This part holds the two bearings of a mower's vertical blade spindle under the cutting deck.

Datum: the underside of the deck's mounting plate, on the spindle's axis; up is positive.
- Bearings: two sealed 30 × 62 × 16. The upper one's top is at +18, where the pulley rests on its inner ring; the lower one's underside is at -92. A spacer between the inner rings is supplied.
- The plates are 12 mm thick together and have a hole of 78.4 mm.
- Four M10 × 25 bolts come from above, on a circle of 112 mm.
- Ribs stand 75 mm before and behind the axis.
- A lost blade leaves 6.5 kN turning at -135.
- Wet cuttings all round.
- Yearly: 300.

Both bearings must share one axis, so this is a turned part: S355 hollow bar with a seat at each end. The seats are 61.98 mm for a tight fit, and the 55 mm bore between them leaves a shoulder for each outer ring.

The body is 78 mm across, to centre in the plates' hole, which leaves 8 mm of wall at the seats. A flange of 140 × 12 fits between the ribs and holds the M10 threads, so no nuts are needed below, among the cuttings.

With a lost blade, the lower bearing pulls 72 mm below the flange, and the wall there sees 10,000 × 72/35,000 = 21 N/mm². The bearings' centres are 94 mm apart, so the lower one then carries 6.5 × 145/94 = 10 kN, near its static limit but for seconds only. The part is zinc plated, with the seats masked.

CAD program (FreeCAD, mm):

```python
"""Spindle housing. z is the height above the floor; the brief's datum, the mounting plate's underside, lies at z = 278."""

import math
import FreeCAD as App
import Part
from FreeCAD import Vector


def sin(degrees):
    return math.sin(math.radians(degrees))


def cos(degrees):
    return math.cos(math.radians(degrees))


def ring(diameter, count, start=0):
    """Places on a bolt circle."""
    return [(diameter / 2 * cos(start + 360 * k / count), diameter / 2 * sin(start + 360 * k / count)) for k in range(count)]


DECK_T = 4
DECK_TOP = 290
DECK_UNDER = DECK_TOP - DECK_T
DOUBLER_T = 8
SPINDLE_BEARING = (30, 62, 16)  # 6206
HOUSING_D, HOUSING_LOW, HOUSING_TOP, HOUSING_FLANGE, HOUSING_BOLTS = 78, 186, 296, (140, 12), ring(112, 4, 45)
HOUSING_SEAT = DECK_UNDER - DOUBLER_T


def rounded(points, radii):
    """Closed run of edges through points, each corner rounded by its radius, or chamfered if that is negative."""
    runs = []
    for k, (p, r) in enumerate(zip(points, radii)):
        if not r:
            runs.append([p])
            continue
        a = (points[k - 1] - p).normalize()
        b = (points[(k + 1) % len(points)] - p).normalize()
        half = a.getAngle(b) / 2
        reach = -r if r < 0 else r / math.tan(half)
        crown = [p + (a + b).normalize() * (r / math.sin(half) - r)] if r > 0 else []
        runs.append([p + a * reach, *crown, p + b * reach])
    edges = []
    for k, run in enumerate(runs):
        if len(run) == 3:
            edges.append(Part.Arc(*run).toShape())
        elif len(run) == 2:
            edges.append(Part.LineSegment(*run).toShape())
        after = runs[(k + 1) % len(runs)][0]
        if (after - run[-1]).Length > 1e-6:
            edges.append(Part.LineSegment(run[-1], after).toShape())
    return edges


def bore(shape, diameter, start, end, places=((0, 0),)):
    """The shape with round holes from start to end along z."""
    holes = [Part.makeCylinder(diameter / 2, abs(end - start), Vector(x, y, min(start, end))) for x, y in places]
    return shape.cut(holes)


def turned(profile):
    """A piece turned about z from corners (radius, z) or (radius, z, rounding)."""
    points = [Vector(c[0], 0, c[1]) for c in profile]
    radii = [c[2] if len(c) > 2 else 0 for c in profile]
    face = Part.Face(Part.Wire(rounded(points, radii)))
    return face.revolve(Vector(0, 0, 0), Vector(0, 0, 1), 360)


SEAT_R, SEAT_W = (SPINDLE_BEARING[1] - 0.02) / 2, SPINDLE_BEARING[2]  # N7
HOUSING_PROFILE = [(SEAT_R, HOUSING_LOW, -0.8), (HOUSING_D / 2, HOUSING_LOW, -1.5), (HOUSING_D / 2, HOUSING_SEAT - HOUSING_FLANGE[1], 3), (HOUSING_FLANGE[0] / 2, HOUSING_SEAT - HOUSING_FLANGE[1], -1),
                   (HOUSING_FLANGE[0] / 2, HOUSING_SEAT, -0.5), (HOUSING_D / 2, HOUSING_SEAT), (HOUSING_D / 2, HOUSING_TOP, -1), (SEAT_R, HOUSING_TOP, -0.8), (SEAT_R, HOUSING_TOP - SEAT_W),
                   (SEAT_R - 3.5, HOUSING_TOP - SEAT_W), (SEAT_R - 3.5, HOUSING_LOW + SEAT_W), (SEAT_R, HOUSING_LOW + SEAT_W)]

housing = turned(HOUSING_PROFILE)
housing = bore(housing, 10, HOUSING_SEAT - HOUSING_FLANGE[1], HOUSING_SEAT, HOUSING_BOLTS)

result = housing
Part.show(result)
```
